We need 1,000 a year of the piece that carries the tool-roll reducer on a robot's wrist. All positions run along the tool axis from the wrist centre.

The wrist housing ends at 30.5 mm. It offers a 16 mm bore and four M4 threads, at 11.5 mm to each side and 15 mm above and below the axis. The reducer is 55 mm across and 25 mm long; its fixed face is at 35 mm, with six M3 on a 49 mm circle. The rotating tool flange, 60 mm across, starts at 60 mm. A notch 0.7 mm deep in its edge lies on the wrist's right side at zero roll, and this piece needs one to match.

A 6 mm gear shaft runs through the middle in two 13 × 5 mm bearings, at 18 to 23 mm and 30.5 to 35.5 mm. The bevel gear on its inner end pushes it toward the tool. Peak torque at the tool is 12 N m. Nothing may stand out beyond 60 mm diameter.

Everything here is round and must share one axis: housing bore, two bearings and reducer. The nose is turned and bored from both ends in 6061-T6, with its holes drilled on the mill.

A spigot of just under 16 mm enters the housing and holds the inner bearing, with a wall of about 1.5 mm. Between the bearings the bore narrows to 11 mm. That shoulder takes the gear's push from the inner bearing's outer ring.

The floor between housing and reducer is 4.5 mm thick. The M4 counterbores are 2.4 mm deep, so low heads lie below the reducer's face and 2.1 mm of metal stays under them. The reducer's M3 threads run through the floor; each screw carries 12 / 0.0245 / 6 = 82 N.

A sleeve with a 2.5 mm wall surrounds the reducer and ends at 59.2 mm, 0.8 mm short of the turning flange.

CAD program (OpenSCAD, mm):

```openscad
// Wrist nose. Z runs along the tool axis from the wrist centre. Seen from the wrist toward the tool, X points left and Y up.

$fn = 96;

eps = 0.01;
FIT = 0.03;
CLEAR_M4 = 4.5;
BEARING_686 = [6, 13, 5];  // bore, outside diameter, width
SEAT_PLAY = 0.01;
FLAT_OD = 55;
FLAT_PCD = 49;
FLAT_THREAD = 3;
J6_FACE = 35;
WRIST_R = 30;
NECK_X = 30.5;
NOSE_END = 59.2;
NECK_SCREWS = [for (x = [-11.5, 11.5], y = [-15, 15]) [x, y]];
CARTRIDGE_D = 16;
CARTRIDGE_END = 17;
SHIM = 1.5;
MITRE_BACK = 16.5;

SMALL_BEARING = BEARING_686[1] + SEAT_PLAY;
SMALL_LIP = BEARING_686[1] - 2;
GENERATOR_HUB = 2;  // from the flat reducer's face
GEAR_BEARING = MITRE_BACK + SHIM;
SPACER_AT = GEAR_BEARING + BEARING_686[2];  // a shoulder between the two bearings takes the gear's thrust
PINION_BEARING = J6_FACE + GENERATOR_HUB - SHIM - BEARING_686[2];
J6_MARK = [-WRIST_R - 0.8, 0];  // zero notch, on the right side
NOTCH_D = 3;
NOTCH_DEPTH = 4;
NOSE_SINK = 2.4;
NOSE_SINK_D = 8;

// Profiles of [diameter, z]
OUTSIDE = [
    [CARTRIDGE_D - FIT - 1, CARTRIDGE_END],
    [CARTRIDGE_D - FIT, CARTRIDGE_END + 0.5],
    [CARTRIDGE_D - FIT, NECK_X],
    [2 * WRIST_R - 5, NECK_X],
    [2 * WRIST_R - 1.4, NECK_X + 0.9],
    [2 * WRIST_R, NECK_X + 3],
    [2 * WRIST_R, NOSE_END - 0.4],
    [2 * WRIST_R - 0.8, NOSE_END]
];
INSIDE = [
    [FLAT_OD + 1, NOSE_END],
    [FLAT_OD, NOSE_END - 0.5],
    [FLAT_OD, J6_FACE],
    [SMALL_BEARING + 0.6, J6_FACE],
    [SMALL_BEARING, J6_FACE - 0.3],
    [SMALL_BEARING, PINION_BEARING],
    [SMALL_LIP, PINION_BEARING],
    [SMALL_LIP, SPACER_AT],
    [SMALL_BEARING, SPACER_AT],
    [SMALL_BEARING, CARTRIDGE_END + 0.3],
    [SMALL_BEARING + 0.6, CARTRIDGE_END]
];

// Revolves a profile of [diameter, z] about Z.
module turned(profile) {
    rotate_extrude($fn = 240)
        polygon([for (p = profile) [p[0] / 2, p[1]]]);
}

// A flat-bottomed hole, down from the origin.
module hole(d, depth) {
    translate([0, 0, -depth])
        cylinder(d = d, h = depth + eps);
}

difference() {
    turned(concat(OUTSIDE, INSIDE));

    // screw holes and counterbores
    for (p = NECK_SCREWS)
        translate([p[0], p[1], J6_FACE]) {
            hole(CLEAR_M4, 5);
            hole(NOSE_SINK_D, NOSE_SINK);
        }

    // zero notch
    translate([J6_MARK[0], J6_MARK[1], NOSE_END])
        hole(NOTCH_D, NOTCH_DEPTH);

    // reducer threads
    for (k = [0 : 5])
        rotate([0, 0, 30 + 60 * k])
            translate([FLAT_PCD / 2, 0, J6_FACE])
                hole(FLAT_THREAD, 5.6);
}
```
